The front edge of a combat robot's plough scrapes the arena floor and needs a replaceable edge on each side of its ridge: two a year, preferably one pattern. It lies on a 2.28 mm sheet that slopes down to the floor at 26.7°.

The middle one of five M5 bolt holes is the datum; their row is parallel to the floor, at 78 mm pitch. The sheet ends 19.5 mm ahead of the row, and its upper surface, extended, would meet the floor 34.5 mm ahead. The ridge crosses the row 182 mm inboard and leans 20° away from the datum toward the front. The sheet's outer side is 212 mm outboard. Opponents must slide up without catching, and a ram can bring 10 kN.

The lip has to reach the floor, stay thin at its edge and last. I cut it from 4.76 mm wear steel, 54 mm wide.

Its underside is ground at 26.7° over the first 7.5 mm, so this bevel lies flat on the floor. A land of 1 mm remains at the edge: low enough to get under an opponent, but not a knife edge.

The inboard end is mitred by 20° to follow the ridge, 1 mm clear of it. The outboard end gets the same mitre turned over, so one pattern fits both sides.

The five M5 heads are countersunk, and nothing catches on the way up. If one lip took the whole 10 kN, its bolts would see 10,000 / (5 × 14.2) = 141 MPa in shear. Worn lips unbolt; the sheet behind them stays.

The model, in CadQuery:

```python
"""Wear lip. The underside of its edge is ground to lie flat on the floor.

The origin is 42 mm ahead of the middle bolt hole, level with the sheet's upper surface; y runs back up the slope, and z away from the sheet.
"""

import math
import cadquery as cq

CLEAR = {3: 3.4, 4: 4.5, 5: 5.5, 6: 6.6, 8: 9, 10: 10.5}
SINK = 2.24  # ISO 10642: the head's diameter over the thread's
RIDGE_SLOPE, BLADE_FOLD = 47, 33
TOE_SLOPE = 25
TOE_HALF = 371
LIP_W, LIP_T, LIP_LAND, LIP_SHORT, LIP_SCREWS, LIP_SCREW_PITCH, LIP_SCREW_Y = 54, 4.76, 1, 1, 5, 78, 42


def sweep_of(slope, fold):
    """How far a level line runs up the ridge within a facet, for each millimetre outward."""
    return math.sin(math.radians(fold / 2)) / math.tan(math.radians(slope))


TOE_FOLD = 2 * math.degrees(math.atan(math.tan(math.radians(BLADE_FOLD / 2)) * math.sin(math.radians(TOE_SLOPE)) / math.sin(math.radians(RIDGE_SLOPE))))
LIP_BEVEL = math.degrees(math.acos(math.cos(math.radians(TOE_FOLD / 2)) * math.cos(math.radians(TOE_SLOPE))))
LIP_HEEL = (LIP_T - LIP_LAND) / math.tan(math.radians(LIP_BEVEL))
LIP_SWEEP = math.degrees(math.atan(sweep_of(TOE_SLOPE, TOE_FOLD)))
LIP_L = TOE_HALF / math.cos(math.radians(LIP_SWEEP))
LIP_HOLES = [((k - LIP_SCREWS // 2) * LIP_SCREW_PITCH, LIP_SCREW_Y) for k in range(LIP_SCREWS)]

half, mitre = LIP_L / 2 - LIP_SHORT, LIP_W * math.tan(math.radians(LIP_SWEEP))

bevel = (
    cq.Workplane("YZ")
    .polyline([(0, 0), (LIP_HEEL, 0), (0, LIP_T - LIP_LAND)])
    .close()
    .extrude(LIP_L / 2, both=True)
)

lip = (
    cq.Workplane("XY")
    .polyline([(-half, 0), (half, 0), (half - mitre, LIP_W), (mitre - half, LIP_W)])
    .close()
    .extrude(LIP_T)
    .edges("|Z")
    .fillet(2)
    .cut(bevel)
    .faces(">Z")
    .workplane(origin=(0, 0, LIP_T))
    .pushPoints(LIP_HOLES)
    .cskHole(CLEAR[5], SINK * 5, 90)
)

result = lip
```
